- Joins a removable castor unit to the middle of a frame rail.
- Datum: middle of the rail's top face; x along the rail, y outward.
- Below: a steel tube with a 2.5 mm wall, from y = −22.5 to +22.5 mm.
- Above: the castor unit's saddle, a flat plate 6 mm thick, 136 mm along the rail, from y = −46.5 to +45.5, with a tongue 68 mm wide that runs on to +70.5. Its four M8 × 16 screws sit at x = ±56, y = −34.5 and +33.5.
- The saddle comes off whenever the machine is anchored for use, and goes back on to move it.
- Load: the castor pushes up with 410 N at up to y = 141 mm.
- Sixty a year. Painted frame, dry room.

The screws come and go, so they need a real thread, and the tube's 2.5 mm wall can't give one. A flat pad of S235, 8 mm thick, gives M8 a full diameter; a 16 mm screw through the 6 mm saddle fills it.

The pad is wider than the rail, and the screw rows stand 11 and 12 mm outside the tube's faces. So the holes go right through and can be tapped without meeting the tube.

The castor tips the saddle about its inner edge. The outer pair of screws then pulls with 410 × 187.5 / 80 = 960 N, about 480 N each, which is little for M8. I give the pad the saddle's own outline, 136 × 92 mm with 10 mm corners, so all of the saddle but its tongue is backed. It is laser-cut and welded on, and the threads are finished afterwards.

The part in FreeCAD (millimetres):

```python
"""Castor pad. Here y counts from the centre of the frame, so the brief's datum lies at y = 372.5; z = 0 is the rail's top face."""

import FreeCAD as App
import Part
from FreeCAD import Vector

THICK_PLATE = 8
PAD_L, PAD_IN, PAD_OUT, PAD_R = 136, 326, 418, 10
PAD_BOLT_X, PAD_BOLT_Y = 56, (338, 406)
PAD_BOLTS = [(i * PAD_BOLT_X, y) for y in PAD_BOLT_Y for i in (-1, 1)]

pad = Part.makeBox(PAD_L, PAD_OUT - PAD_IN, THICK_PLATE, Vector(-PAD_L / 2, PAD_IN, 0))
corners = [e for e in pad.Edges if abs(e.BoundBox.ZLength - THICK_PLATE) < 0.01]
pad = pad.makeFillet(PAD_R, corners)
holes = [Part.makeCylinder(8 / 2, THICK_PLATE + 2, Vector(x, y, -1)) for x, y in PAD_BOLTS]
pad = pad.cut(holes)

result = pad
Part.show(result)
```
